This plate closes a quadcopter's centre frame, 46 mm above the lower plate. From the rotors' centre (x left, y aft, mm) it takes M4 screws of hinge blocks at (±140.7, ±89.8), (±120.2, ±110.3), (±99.7, ±130.8) and of engine brackets at (±36, 85/108); 10 mm pivot heads at (±110.3, ±148.5); 6 mm lock pins at (±157.7, ±101.1); tank M5 at (±130, 38), (±80, −116); M3 at (±42, −202), (±150, −42), (±70, −8), (±34, −227/−241), (±151, −14/8), (−82/−62, 131); and web tabs, 12 x 1.5, at (±163, −77/71) along y, (±95.5, −167.6), (±61.5, −201.5) in line with each other, (±54/±84, 112), (±34, −213) along x. Each arm pushes inward with 820 N, the engine needs x ±48 free behind y = 120, the electronics below are reached from above, and 150 are needed yearly.

Everything here lies in one plane, so I laser-cut it from sheet and anodise it: 150 a year pays for no press tool, and all holes come from one cut. I choose 7075-T6, 1.5 mm thick.

The web slots are 12.2 x 1.7 mm, which gives the tabs 0.2 mm of play. Pivot heads pass through 12.6 mm holes and seat on the hinge blocks, not on the sheet. Lock pins get 6.6 mm, so the blocks' bores locate them.

A hatch of 104 x 230 mm opens the middle for hands, with 25 mm corner radii. Behind it a bridge 48 mm wide remains before the engine's notch. Each arm's 820 N acts at 45°, so the two left arms push against the right ones with 2 x 580 = 1160 N, in line with y = 0. The bridge's middle is at y = 94 and that of the strip before the hatch at y = −204, so the bridge takes 1160 x 204/298 = 794 N; less two screw holes it is 39 x 1.5 mm, which gives 14 MPa. Sheet this thin buckles before it yields, but between the engine brackets' screws, 72 mm apart, the bridge bears π² x 72 000 x 11/72² = 1500 N, nearly twice its load. That leaves room for two more windows of 40 x 44 mm at the sides. The notch's inner corners have 6 mm radii, which leave the engine x ±48.5 at y = 120; the outline's 8 mm would leave only ±47.3 there, 0.7 mm short on each side.

The model, in CadQuery:

```python
"""Upper plate."""

import cadquery as cq

ARM_ANGLES = (315, 45, 135, 225)  # front left, rear left, rear right, front right
ARM_HANDS = (-1, 1, -1, 1)  # the way an arm folds, and the way its rotor turns: 1 is anticlockwise
CLEAR = {2.5: 2.9, 3: 3.4, 4: 4.5, 5: 5.5, 6: 6.6}  # clearance holes
SHEET = 1.5
DECK_OUTLINE = [(52, -218), (168, -102), (168, 102), (104, 166)]
DECK_CORNER_R, DECK_NOSE_Y = 8, -248
ENGINE_BAY_W, ENGINE_BAY_Y, ENGINE_BAY_R = 100, 118, 6  # a larger radius would reach into the engine's room
HATCH_AT, HATCH = (0, -45), (104, 230)
DECK_WINDOW_AT, DECK_WINDOW = (118, -8), (40, 44)
TAB_W, TAB_PLAY = 12, 0.2  # the webs' tabs
SIDE_WEB_X, SIDE_WEB_L = 163, 172
FRONT_WEB_U, FRONT_WEB_V, FRONT_WEB_L = 186, 75, 72
NOSE_WEB_Y, NOSE_WEB_L = -213, 92
REAR_WEB_AT, REAR_WEB_L = (69, 112), 54
STANDOFF_SPOTS = [(42, -202), (150, -42), (70, -8)]  # each on both sides
NOSE_BOLT_SPOTS = [(34, -227), (34, -241)]
ANTENNA_Y = -3
ANTENNA_BOLT_X, ANTENNA_BOLT_PITCH = 151, 22
PIN_U = 183
PIVOT_V = 27
LOCK_V = -40
BLOCK_SCREW_U, BLOCK_SCREW_VS = 163, (-36, -7, 22)
PIVOT_HOLE_D = 12.6
RIDGE_HALF = 50
TANK_SCREW_SPOTS = [(130, 38), (80, -116)]
SHIELD_AT = (-72, 119)
SHIELD_FOOT = (36, 18)
SHIELD_BOLT_PITCH = 20
BRACKET_X = 36
BRACKET_SCREW_YS = (85, 108)


def both_sides(spots):
    return [(side * x, y) for x, y in spots for side in (1, -1)]


def whole(half):
    """A symmetric outline from its half at positive x."""
    return [*half, *[(-x, y) for x, y in reversed(half)]]


def place(x, y, angle=0):
    return cq.Location((x, y, 0), (0, 0, 1), angle)


def point(location, x, y):
    return (location * place(x, y)).toTuple()[0][:2]


FLIP = cq.Location((0, 0, 0), (1, 0, 0), 180)
ARMS = [place(0, 0, angle) for angle in ARM_ANGLES]
HINGES = [arm * FLIP if hand < 0 else arm for arm, hand in zip(ARMS, ARM_HANDS)]  # turned over, one hinge serves both hands
PIVOT_SPOTS = [point(hinge, PIN_U, PIVOT_V) for hinge in HINGES]
LOCK_SPOTS = [point(hinge, PIN_U, LOCK_V) for hinge in HINGES]
BLOCK_SCREW_SPOTS = [point(hinge, BLOCK_SCREW_U, v) for hinge in HINGES for v in BLOCK_SCREW_VS]
SIDE_WEBS = [place(x, ANTENNA_Y, 90) for x in (SIDE_WEB_X, -SIDE_WEB_X)]
FRONT_WEBS = [ARMS[i] * place(FRONT_WEB_U, ARM_HANDS[i] * FRONT_WEB_V, 90 * ARM_HANDS[i]) for i in (0, 3)]
REAR_WEBS = [place(x, y) for x, y in both_sides([REAR_WEB_AT])]
NOSE_WEB = place(0, NOSE_WEB_Y)
ANTENNA_BOLT_SPOTS = both_sides([(ANTENNA_BOLT_X, ANTENNA_Y + side * ANTENNA_BOLT_PITCH / 2) for side in (1, -1)])
SHIELD_BOLT_SPOTS = [(SHIELD_AT[0] + side * SHIELD_BOLT_PITCH / 2, SHIELD_AT[1] + SHIELD_FOOT[1] - 6) for side in (1, -1)]
BRACKET_TOP_SPOTS = both_sides([(BRACKET_X, y) for y in BRACKET_SCREW_YS])


def tab_offsets(length):
    return [(side * (length / 2 - TAB_W), 0) for side in (1, -1)]


def web_slots():
    """Slots for the webs' tabs."""
    webs = [*[(w, SIDE_WEB_L) for w in SIDE_WEBS], *[(w, FRONT_WEB_L) for w in FRONT_WEBS], *[(w, REAR_WEB_L) for w in REAR_WEBS], (NOSE_WEB, NOSE_WEB_L)]
    spots = [web * place(x, y) for web, length in webs for x, y in tab_offsets(length)]
    return cq.Workplane("XY").pushPoints(spots).rect(TAB_W + TAB_PLAY, SHEET + TAB_PLAY).extrude(SHEET)


def windows(spots, size, radius):
    return cq.Workplane("XY").pushPoints(spots).rect(*size).extrude(SHEET).edges("|Z").fillet(radius)


tail_y = DECK_OUTLINE[-1][1]
plate = (
    cq.Workplane("XY")
    .polyline(whole([(RIDGE_HALF - 2, DECK_NOSE_Y), *DECK_OUTLINE, (ENGINE_BAY_W / 2, tail_y), (ENGINE_BAY_W / 2, ENGINE_BAY_Y)]))
    .close()
    .extrude(SHEET)
)
plate = plate.edges("|Z").filter(lambda e: abs(e.Center().y - ENGINE_BAY_Y) > 1).fillet(DECK_CORNER_R)
plate = plate.edges("|Z").filter(lambda e: abs(e.Center().y - ENGINE_BAY_Y) < 1).fillet(ENGINE_BAY_R)  # the notch's inner corners

plate = (
    plate.cut(web_slots())
    .cut(windows([HATCH_AT], HATCH, 25))
    .cut(windows(both_sides([DECK_WINDOW_AT]), DECK_WINDOW, DECK_CORNER_R))
)

plate = (
    plate.faces(">Z")
    .workplane(origin=(0, 0, SHEET))
    .pushPoints(BLOCK_SCREW_SPOTS + BRACKET_TOP_SPOTS)
    .hole(CLEAR[4])
    .pushPoints(PIVOT_SPOTS)
    .hole(PIVOT_HOLE_D)
    .pushPoints(both_sides(STANDOFF_SPOTS + NOSE_BOLT_SPOTS) + ANTENNA_BOLT_SPOTS + SHIELD_BOLT_SPOTS)
    .hole(CLEAR[3])
    .pushPoints(both_sides(TANK_SCREW_SPOTS))
    .hole(CLEAR[5])
    .pushPoints(LOCK_SPOTS)
    .hole(CLEAR[6])
)

result = plate
```
